We need 800 wheels a year for a skid-steered classroom robot, four on each. Datum: middle of the wheel's inner face, z outward.

A servo's round horn drives it: 22 mm across, 1.5 thick, outer face at z 2.0, with four 2.2 mm holes on an 18 mm circle. The head of the horn's centre screw, 4 mm across, stands out to z 3.4. The horn is fitted to the servo first, and can be reached from behind. The rubber tyre is 60 mm outside, 49.8 inside and 7.2 wide; a rib inside it, 1.5 high, narrows from 5 to 2 mm. The robot's wall is at z -1.75, and nothing may pass z 10.

Stall torque is 0.13 N m, and a leaning child can put 50 N on one wheel. Pupils should see from outside which way it turns.

Pupils look at the outer face, so it stays free of screws and carries four petals and four dimples, sunk 1 mm. The wheel is fixed from behind instead.

The horn centres in a seat 22.2 mm wide and 2 mm deep. Two 2 mm screws through its holes carry the stall torque: 0.13 N m / 18 mm = 7 N each. Their 1.6 mm pilots are 4.5 mm deep and stand between the petals, so 1 mm of closed face remains. A small pocket clears the centre screw's head.

The disc is 51 mm across and 7.5 thick. To go on, the tyre must stretch by 9 per cent, as its rib is 46.8 mm inside and passes over the rim; rubber bears that easily. Once seated it stays stretched by 2.4 per cent, so it grips, and its rib lies in a matching groove. A 0.5 mm chamfer on the inner edge lets it slip over.

It is printed in PLA on the outer face, with the petals bridged. The horn's seat then lies on top and comes out flat, so the wheel runs true.

The model, in FreeCAD:

```python
"""Wheel. Origin: middle of the inner face; z points outward."""

import math

import FreeCAD as App
import Part
from FreeCAD import Vector

WHEEL_W = 7.5
DISC_D = 51
TRACK = 96
WHEEL_X = (TRACK - WHEEL_W) / 2  # inner face
RIM_LAND = 1.25
RIM_GROOVE = 1.5
PETALS, PETAL_TIP, PETAL_AT, PETAL_R, PETAL_SWEEP = 4, 1.5, 16, 6.2, 200
DIMPLE_AT, DIMPLE_D, RELIEF = 18, 4.8, 1
PUSH = 0.2
LEAD_IN = 0.5
MOUTH = 0.3
PILOT_20 = 1.6
HEAD_SEAT_D = 4.6
FLANGE_X = 33.5
HORN_D = 22
HORN_TOP = 12.75
HORN_PITCH = 18
HORN_TURN = 52
HORN_SCREW_ROOM = 1.75
WHEEL_PILOT = 4.5
POCKET = FLANGE_X + HORN_TOP - WHEEL_X
ORIGIN, Z_AXIS = Vector(0, 0, 0), Vector(0, 0, 1)


def led_in_hole(d, depth):
    """The room of a hole with a chamfered mouth, from z = 0 along +z."""
    hole = Part.makeCylinder(d / 2, depth)
    mouth = Part.makeCone(d / 2 + MOUTH, d / 2, MOUTH)
    return hole.fuse(mouth).removeSplitter()


def rim_profile(radius, width):
    """The rim's section from the inner face to the outer, with the groove that takes the tyre's rib."""
    root = radius - RIM_GROOVE
    half = [(radius, (WHEEL_W - width) / 2), (radius, RIM_LAND), (root, RIM_LAND + RIM_GROOVE)]
    return half + [(r, WHEEL_W - z) for r, z in half[::-1]]


def petal_face():
    """A petal along +x: a round crown whose flanks run tangentially from its ends to the tip."""
    half_sweep = math.radians(PETAL_SWEEP / 2)
    out = Vector(math.cos(half_sweep), math.sin(half_sweep), 0)
    tip = Vector(PETAL_TIP, 0, 0)
    end = Vector(PETAL_AT, 0, 0) + out * PETAL_R
    # The flank's centre lies on the crown's radius through the shared end
    chord = tip - end
    flank_r = -chord.dot(chord) / (2 * chord.dot(out))
    centre = end - out * flank_r
    middle = centre + ((end + tip) * 0.5 - centre).normalize() * flank_r
    low_end = Vector(end.x, -end.y, 0)
    low_middle = Vector(middle.x, -middle.y, 0)
    crown = Part.Arc(low_end, Vector(PETAL_AT + PETAL_R, 0, 0), end)
    flanks = [Part.Arc(end, middle, tip), Part.Arc(tip, low_middle, low_end)]
    return Part.Face(Part.Wire([arc.toShape() for arc in [crown] + flanks]))


section = [(0, 0)] + rim_profile(DISC_D / 2, WHEEL_W) + [(0, WHEEL_W), (0, 0)]
profile = Part.Face(Part.makePolygon([Vector(r, 0, z) for r, z in section]))
wheel = profile.revolve(ORIGIN, Z_AXIS, 360)
inner_edges = [e for e in wheel.Edges if abs(e.CenterOfMass.z) < 1e-4]
wheel = wheel.makeChamfer(LEAD_IN, inner_edges)  # the tyre is stretched on over this edge

petal = petal_face().extrude(Vector(0, 0, RELIEF))
petal.translate(Vector(0, 0, WHEEL_W - RELIEF))
dimple = Part.makeCylinder(DIMPLE_D / 2, RELIEF, Vector(DIMPLE_AT, 0, WHEEL_W - RELIEF))
for i in range(PETALS):
    turn = i * 360 / PETALS
    wheel = wheel.cut(petal.rotated(ORIGIN, Z_AXIS, turn))
    wheel = wheel.cut(dimple.rotated(ORIGIN, Z_AXIS, turn + 180 / PETALS))

# Seat of the horn, room for the head of its centre screw, and two blind pilots
wheel = wheel.cut(led_in_hole(HORN_D + PUSH, POCKET))
wheel = wheel.cut(Part.makeCylinder(HEAD_SEAT_D / 2, HORN_SCREW_ROOM, Vector(0, 0, POCKET)))
pilot = led_in_hole(PILOT_20, WHEEL_PILOT).translated(Vector(HORN_PITCH / 2, 0, POCKET))
for turn in (HORN_TURN, HORN_TURN + 180):
    wheel = wheel.cut(pilot.rotated(ORIGIN, Z_AXIS, turn))

result = wheel
Part.show(result)
```
